- Clamps the top of a rubber apron, which stops stones behind a brush mower, against a folded steel hanger.
- The apron is 590 mm wide and 6 mm thick. Its top edge lies 12 mm above the line of the screws.
- Five M8 button-head screws, heads 14 mm across, on one line: at the middle, and at 139 and 279 mm to both sides.
- The hanger behind the rubber is 3 mm thick and ends 16 mm below that line.
- The edge of the beam above is 21 mm over the line.
- Brush drags at the apron in both directions, and stones strike it.
- Mud, water and washing. The apron is a wearing part and gets changed.
- Yearly need: 150.

Screw heads alone would pull through the rubber, so a steel strip spreads their force over the apron's full 590 mm. It is a flat laser-cut piece of 3 mm S235.

It is 28 mm wide, 14 to each side of the screws. That covers the rubber's top edge, leaves 7 mm to the beam and stays on the part of the hanger that backs it. The end holes sit 16 mm from the ends, so the apron's corners are held too.

The holes are 9 mm. The corners are rounded to 3 mm so that they do not cut the rubber. The strip is zinc-plated instead of painted, because the screws are undone whenever an apron is replaced.

The part in CadQuery (millimetres):

```python
"""Apron strip."""

import cadquery as cq

CLEAR = {3: 3.4, 4: 4.5, 5: 5.5, 6: 6.6, 8: 9, 10: 11, 12: 13.5, 16: 17.5}  # clearance holes
APRON_BOLTS = (-279, -139, 0, 139, 279)
APRON_W = 590
STRIP_W = 28
STRIP_T = 3


result = (
    cq.Workplane("XY")
    .rect(APRON_W, STRIP_W)
    .extrude(STRIP_T)
    .edges("|Z")
    .fillet(3)
    .faces(">Z")
    .workplane(origin=(0, 0, STRIP_T))
    .pushPoints([(x, 0) for x in APRON_BOLTS])
    .hole(CLEAR[8])
)
```
